Grippers bolt to this part at the end of a robot's wrist. They are changed often, by trainees.

On the robot's side is a gear output 70 mm across, with sixteen M3 threads, 7 deep, evenly spaced on a 63 mm circle. Its face is the datum. The standing housing lies 6 mm behind it. Opposite the first thread, at 180 degrees, a fixed pointer stands 45 mm from the axis. It has a 3 mm slot from 1.5 behind the datum to 1 ahead, and a gauge blade through it must also locate your part.

The gripper has eight M4 screws on a 71 mm circle, a 52 mm spigot 4 long, and a 4 mm dowel midway between two screws. It weighs 15 kg with its load, centred 100 mm ahead and 50 off the axis. The drive's peak is 50 N m. Keep the gripper within 15 mm of the datum. Coolant splashes. 400 a year.

Frequent gripper changes wear threads, so this is C45 steel and not aluminium. It is round, so it is turned from a sawn slice, then drilled, tapped and blackened.

The disc is 80 mm across, which clears the pointer by 5 mm, and 13 thick. A 70 mm socket, 2 deep, centres it on the gear output and puts the tool face 11 mm ahead of the datum. In front, a 52 mm recess, 5 deep, takes the gripper's spigot with 1 mm to spare. Six millimetres of steel remain between the two.

Sixteen M3 screws go in from the front, with heads sunk in counterbores 4 deep. At 3 kN each they grip 16 x 3 x 0.15 x 31.5 = 227 N m against 50. The eight M4 threads, 6 deep, are turned 11.25 degrees so that they fall between those counterbores, as does the reamed dowel hole. A notch in the rear edge, at 180 degrees, takes the gauge blade. A half circle of radius 1.5 centred on the rim would be 3 wide only at its mouth, and a square-edged blade would stop there. So the notch runs 2 mm further in, to 36.5 mm from the axis: that gives it straight sides 2 long, and leaves 1.5 mm of steel to the socket.

CAD program (build123d, mm):

```python
"""Tool flange. z = 0 is its rear edge, 2 mm behind the datum; the gripper sits on the +z side."""

import math
from collections import namedtuple
from build123d import *

Holes = namedtuple("Holes", "on at m depth kind sink pitch")
Mark = namedtuple("Mark", "on start end depth")
Slot = namedtuple("Slot", "on start end depth width")
PITCH = {3: 0.5, 4: 0.7, 5: 0.8, 6: 1, 8: 1.25, 10: 1.5}
CLEARANCE = {3: 3.4, 4: 4.5, 5: 5.5, 6: 6.6, 8: 9, 10: 11, 16: 18}
COUNTERBORE = {3: 6, 4: 7.5, 5: 9.5, 6: 11, 8: 14, 10: 17, 16: 30}
RUN_OUT = 3  # pitches drilled beyond a blind thread


def top(z, x=0, y=0):
    return Plane((x, y, z), (1, 0, 0), (0, 0, 1))


def under(z, x=0, y=0):
    return Plane((x, y, z), (1, 0, 0), (0, 0, -1))


def polar(r, degrees):
    return r * math.cos(math.radians(degrees)), r * math.sin(math.radians(degrees))


def circle_of(count, d, first=0):
    return [polar(d / 2, first + 360 * k / count) for k in range(count)]


def oblong(u0, u1, v0, v1, r=0):
    return [(u1, v1, r), (u0, v1, r), (u0, v0, r), (u1, v0, r)]


def tapped(on, at, m, depth, pitch=None):
    return Holes(on, at, m, depth, "blind", 0, pitch or PITCH[m])


def cleared(on, at, m, depth, sink=0):
    return Holes(on, at, m, depth, "clear", sink, 0)


def reamed(on, at, d, depth):
    return Holes(on, at, d, depth, "reamed", 0, 0)


MARK_W = 3  # at an axis's zero a gauge blade of this thickness drops into a notch in each of its two links
Wave = namedtuple("Wave", "ratio od low high body body_z cover cover_z out_d out_z case_at case_m out_at out_m out_depth shaft tail bore")
J6_UNIT = Wave(80, 92, 0, 13, 76, 14, 60, 12, 70, 20, circle_of(12, 84, 15), 3, circle_of(16, 63), 3, 7, 8, 63, 0)
FLANGE_D, FLANGE_T, FLANGE_SOCKET, FLANGE_RECESS_D, FLANGE_RECESS = 80, 13, 2, 52, 5
FLANGE_HOLES = cleared(top(FLANGE_T), J6_UNIT.out_at, J6_UNIT.out_m, FLANGE_T, 4)
TOOL_CIRCLE = 71
TOOL_HOLES = tapped(top(FLANGE_T), circle_of(8, TOOL_CIRCLE, 11.25), 4, 6)
TOOL_DOWEL = reamed(top(FLANGE_T), [polar(TOOL_CIRCLE / 2, 33.75)], 4, 6)  # ISO 2338, 4 m6
FLANGE_MARK = Mark(under(0), (-38, 0), (-43, 0), 5)  # straight for 2 inside the rim, so that a square-edged blade enters


def rounded(points):
    """For each corner (u, v), (u, v, radius) or (u, v, -chamfer), the points that take its place."""
    tips = [Vector(p[0], p[1]) for p in points]
    runs = []
    for k, tip in enumerate(tips):
        size = points[k][2] if len(points[k]) > 2 else 0
        a, b = (tips[k - 1] - tip).normalized(), (tips[(k + 1) % len(tips)] - tip).normalized()
        half = math.acos(max(-1, min(1, a.dot(b)))) / 2
        if size > 0:
            leg, middle = size / math.tan(half), (a + b).normalized() * (size / math.sin(half) - size)
            runs.append((tip + a * leg, tip + middle, tip + b * leg))
        elif size:
            runs += [(tip - a * size,), (tip - b * size,)]
        elif half < math.pi / 2 - 1e-6:
            runs.append((tip,))
    return runs


def outline(points):
    runs, edges = rounded(points), []
    for run, following in zip(runs, runs[1:] + runs[:1]):
        if len(run) == 3:
            edges.append(Edge.make_three_point_arc(*run))
        if (following[0] - run[-1]).length > 1e-6:
            edges.append(Edge.make_line(run[-1], following[0]))
    face = Face(Wire(edges))
    return face if face.normal_at().Z > 0 else -face


def slab(points, z0, z1, on=Plane.XY, mode=Mode.ADD, draft=0):
    """Extrudes an outline from z0 to z1, narrowing by the draft."""
    face = points if isinstance(points, Face) else outline(points)
    return extrude(on.offset(z0) * (face if z1 > z0 else -face), abs(z1 - z0), taper=draft, mode=mode)


def spun(profile, on=Plane.XY, mode=Mode.ADD):
    """Revolves corners (r, z) or (r, z, radius) about the plane's normal."""
    return revolve(on.location * Plane.XZ.location * outline(profile), Axis(on.origin, on.z_dir), mode=mode)


def pin(profile):
    return Solid.revolve(Plane.XZ * outline(profile), 360, Axis.Z)


def spots(holes, lift=0):
    """Where the heads of a pattern's screws bear."""
    return [holes.on.location * Pos(u, v, lift - holes.sink) for u, v in holes.at]


def drill(*patterns, above=0):
    for holes in patterns:
        r = (CLEARANCE[holes.m] if holes.kind == "clear" else holes.m) / 2
        side = [(r, above), (r, -holes.depth)]
        if holes.sink:
            side[:1] = [(COUNTERBORE[holes.m] / 2, above), (COUNTERBORE[holes.m] / 2, -holes.sink), (r, -holes.sink)]
        end = holes.depth
        if holes.kind == "blind":
            core, end = (holes.m - holes.pitch) / 2, end + RUN_OUT * holes.pitch
            side += [(core, -holes.depth), (core, -end)]
            end += core * math.tan(math.radians(20))
        tool = pin([(0, above), *side, (0, -end)])
        add([place * tool for place in spots(holes, holes.sink)], mode=Mode.SUBTRACT)


def cut_slot(*slots):
    for cut in slots:
        start, end, r = Vector(cut.start), Vector(cut.end), cut.width / 2
        along = Plane(cut.on.from_local_coords(start), cut.on.from_local_coords(end) - cut.on.from_local_coords(start), cut.on.z_dir)
        slab(oblong(-r, (end - start).length + r, -r, r, r), -cut.depth, 1, along, Mode.SUBTRACT)


def notch(*marks):
    cut_slot(*[Slot(*mark, MARK_W) for mark in marks])


TOOL_FLANGE = [(0, FLANGE_SOCKET), (J6_UNIT.out_d / 2, FLANGE_SOCKET), (J6_UNIT.out_d / 2, 0, -0.4), (FLANGE_D / 2, 0, -0.5), (FLANGE_D / 2, FLANGE_T, -0.8),
               (FLANGE_RECESS_D / 2, FLANGE_T, -0.5), (FLANGE_RECESS_D / 2, FLANGE_T - FLANGE_RECESS), (0, FLANGE_T - FLANGE_RECESS)]

with BuildPart() as part:
    spun(TOOL_FLANGE)
    drill(FLANGE_HOLES, TOOL_HOLES, TOOL_DOWEL)
    notch(FLANGE_MARK)

result = part.part
```
